This tray carries the electronics in the rear bay of a small drone. Measure x forward from the rear frame's front face and y to the left of the centreline.

- Two 3 mm rails at y = ±27.5 carry it from x = 48 forward. Each has 20 mm tabs, 3 mm high, at x = 64, 150 and 208.
- The next frame's face is at x = 234. The hull's wall is at y = ±57, and servo leads rise beside it.
- Power board: M3 holes on a 67 mm square, centred at x = 192.
- Autopilot: M3 holes on a 30.5 mm square, centred at x = 118.
- Speed controller: M3 holes at (84, -3.5) and (32, -44.5).
- Four 2 mm leads come up from below near (120, 35).

Cooling air flows along the bay, above and below. The load is about 0.2 kg of electronics in 10 g landings. One per aircraft, 200 a year.

At 10 g the electronics press down with about 20 N, spread over rails 55 mm apart. Plywood of 3 mm carries that easily, and a laser cuts every hole in one pass.

The tray is 209 × 100 mm. The length leaves 3 mm to the front frame. The width leaves 7 mm to the hull on each side, where the servo leads rise. Six slots of 20.2 × 3.2 mm drop over the rails' tabs, so the tray places itself before it is glued.

The mounting holes are 3.4 mm, clear for M3. Between them I cut away what carries nothing: a 46 × 40 mm window partly under the speed controller and a 70 × 38 mm one under the power board. They save weight and let the cooling air reach both from below. A 34 × 11 mm slot beside the autopilot brings up the four leads.

The model, in CadQuery:

```python
"""Avionics tray. Here the rear frame's front face is at x = 282, and the tray's underside at z = 0."""

import cadquery as cq

PLY = 3  # aircraft plywood
SLOT_PLAY = 0.2  # in the slots for the rails' tabs
CLEAR = {2: 2.2, 2.2: 2.5, 3: 3.4, 4: 4.5}  # clearance holes
RAIL_Y = 27.5
TRAY_X = (304, 513)
TRAY_WIDTH = 100
TAB = 20
TRAY_TABS = (346, 432, 490)
BOARD_X = 474
BOARD_HOLES = 67
PILOT_X = 400
PILOT_HOLES = 30.5
ESC_AT = (340, -24)
ESC_LUGS = ((26, 20.5), (-26, -20.5))


def mortises(tabs):
    return (
        cq.Workplane("XY")
        .pushPoints([(x, k * RAIL_Y) for x in tabs for k in (1, -1)])
        .rect(TAB + SLOT_PLAY, PLY + SLOT_PLAY)
        .extrude(PLY)
    )


def square(x, pitch):
    return [(x + i * pitch / 2, k * pitch / 2) for i in (1, -1) for k in (1, -1)]


def rounded_plate(x, y, length, width, radius):
    return (
        cq.Workplane("XY")
        .center(x, y)
        .rect(length, width)
        .extrude(PLY)
        .edges("|Z")
        .fillet(radius)
    )


tray = (
    rounded_plate(sum(TRAY_X) / 2, 0, TRAY_X[1] - TRAY_X[0], TRAY_WIDTH, 4)
    .cut(mortises(TRAY_TABS))
    .faces(">Z")
    .workplane(origin=(0, 0, 0))
    .pushPoints(
        square(BOARD_X, BOARD_HOLES)
        + square(PILOT_X, PILOT_HOLES)
        + [(ESC_AT[0] + x, ESC_AT[1] + y) for x, y in ESC_LUGS]
    )
    .hole(CLEAR[3])
    .cut(rounded_plate(ESC_AT[0] - 6, 0, 46, 40, 8))  # cooling air
    .cut(rounded_plate(BOARD_X, 0, 70, 38, 8))
    .cut(cq.Workplane("XY").center(PILOT_X, 0).circle(11).extrude(PLY))
    .cut(rounded_plate(PILOT_X + 2, 35, 34, 11, 3))  # the four leads from below come up here
)

result = tray
```
